Keep a roller bearing from coming off the end of a rail cart's axle.
- The inner ring has a 90 mm bore, and its end face is flat out to 107 mm diameter. Beyond that is the cage, which must not be touched.
- The axle's end lies 1 mm inside the ring's face. It has a 13 mm centre in the middle, which stays, as the axle is ground on it.
- The axle is 1,278 mm long; our lathe takes 1,000 between centres.
- Side thrust is up to 18 kN, either way.
- A cover leaves 22 mm of free depth beyond the ring's face, within 146 mm diameter.
- Four per cart, 240 a year.

The usual answer is a lock nut, but its thread would have to be cut on an axle that our lathe can't hold. A disc bolted to the axle's end needs only three tapped holes there.

It is turned from C45 bar, 106 across, so it covers the ring's face and stops short of the cage. Because the axle ends 1 mm inside the ring, the disc clamps the bearing and not the axle. The three 13.5 mm holes for M12 bolts lie on a 52 mm circle, between the centre and the journal's edge.

The disc is 10 thick. With 18 kN on the ring at a radius of 49 and the bolts at 26, the bolt circle sees about 200 MPa once the holes are taken off. Normalised C45 bar of this size yields at about 275. The bolts bend the disc as well, as it bridges the 1 mm gap: at the 80 N m usual for an M12 of class 8.8, the three would pull with about 100 kN, which makes 1,100 MPa and dishes it for good. So they are tightened to 15 N m only, with thread locker, and the drawing must say so. That gives about 6.3 kN each, 19 kN in all, which is about the thrust itself and puts about 210 MPa on the disc. Friction can shift the pull by a quarter either way. At 23 kN the disc sees about 260 MPa, just short of yield. At 14 kN the full thrust outweighs the bolts' pull, but the disc still holds the ring, at the 200 MPa above, and the thread locker keeps the bolts from turning. Disc, spring washer and bolt head together stand 20 high, inside the 22 available.

The model, in FreeCAD:

```python
"""Axle end plate."""

from math import cos, radians, sin

import FreeCAD as App
import Part
from FreeCAD import Vector

CLEAR = {3: 3.4, 4: 4.5, 5: 5.5, 6: 6.6, 8: 9, 10: 11, 12: 13.5, 16: 17.5, 24: 26}  # ISO 273
END_DISC_D = 106
END_DISC_T = 10
END_BOLT_R = 26


def ring_of(radius, count, start=0):
    return [(radius * cos(radians(start + k * 360 / count)), radius * sin(radians(start + k * 360 / count))) for k in range(count)]


def rim(shape, z):
    """The edges of a disc that lie at height z."""
    return [e for e in shape.Edges if abs(e.CenterOfMass.z - z) < 0.01]


plate = Part.makeCylinder(END_DISC_D / 2, END_DISC_T)
plate = plate.makeChamfer(0.5, rim(plate, 0))
plate = plate.makeChamfer(1, rim(plate, END_DISC_T))

for x, y in ring_of(END_BOLT_R, 3):
    plate = plate.cut(Part.makeCylinder(CLEAR[12] / 2, END_DISC_T + 2, Vector(x, y, -1)))

result = plate
Part.show(result)
```
